One piece inside a toy robot's head does two jobs: it keeps the speaker in its seat at the back, and it holds the lamp that lights the visor in front.
- Datum: the end plane of two posts, 16.8 mm either side of the speaker's axis. Each post is 4.6 across and bored for a 2.3 mm tapping screw, driven from the front.
- Speaker: 27 mm across, 5 g. Hot melt also holds it in its seat. The back of its rim lies 8.5 mm behind the datum and is free between radii 10.9 and 13.5. The magnet, 13 across, comes to 6 mm behind the datum.
- Lamp: 3 mm body with a 3.8 mm collar, on the speaker's axis, shining forward. Its leads point back toward the magnet.
- Loads: only the speaker's inertia when the toy is dropped.
- Needed: 100,000 a year.

Both jobs lie on one axis between two posts, so a straight bar does them. It is moulded in ABS, 39 mm long, 5.4 wide and 1.6 thick, with a 2.5 mm clearance hole over each post.

Two legs reach 8.5 mm back from the bar to the speaker's rim. They are 1.6 mm thick and stand 12.2 mm from the axis, so each falls wholly on the free ring between radii 10.9 and 13.5 and passes outside the magnet. They are 4.6 mm wide and taper by 1 degree, so that they leave the mould. They are exactly as long as the way to the rim, so they meet it without squeeze: where they come out a little short, the hot melt alone keeps the speaker from rattling.

The lamp goes into a 3.1 mm hole in the middle from behind. Its collar stops on the bar, which sets how far it looks out toward the visor, and a drop of hot melt keeps it there.

The model, in CadQuery:

```python
"""Speaker clamp. Meets the speaker's rim and holds the visor's lamp. Z = 0 is the end plane of the posts, and Z points back to the speaker."""

import cadquery as cq

WALL = 1.6
CLEAR_D = 2.5
LAMP_D = 3
SPEAKER_D, SPEAKER_Y, SPEAKER_RIM_T, CLAMP_Y, CLAMP_SCREW_X = 27, 15.5, 2, 5, 16.8  # SPEAKER_Y (the speaker's face) and CLAMP_Y (the posts' ends) are measured back from the seam between the head's two halves

clamp = (
    cq.Workplane("XY")
    .slot2D(2 * CLAMP_SCREW_X + 5.4, 5.4)
    .extrude(-WALL)
    .rarray(SPEAKER_D - 2.6, 1, 2, 1)
    .rect(1.6, 4.6)
    .extrude(SPEAKER_Y - SPEAKER_RIM_T - CLAMP_Y, taper=1)
    .rarray(2 * CLAMP_SCREW_X, 1, 2, 1)
    .hole(CLEAR_D)
    .pushPoints([(0, 0)])
    .hole(LAMP_D + 0.1)
)

result = clamp
```
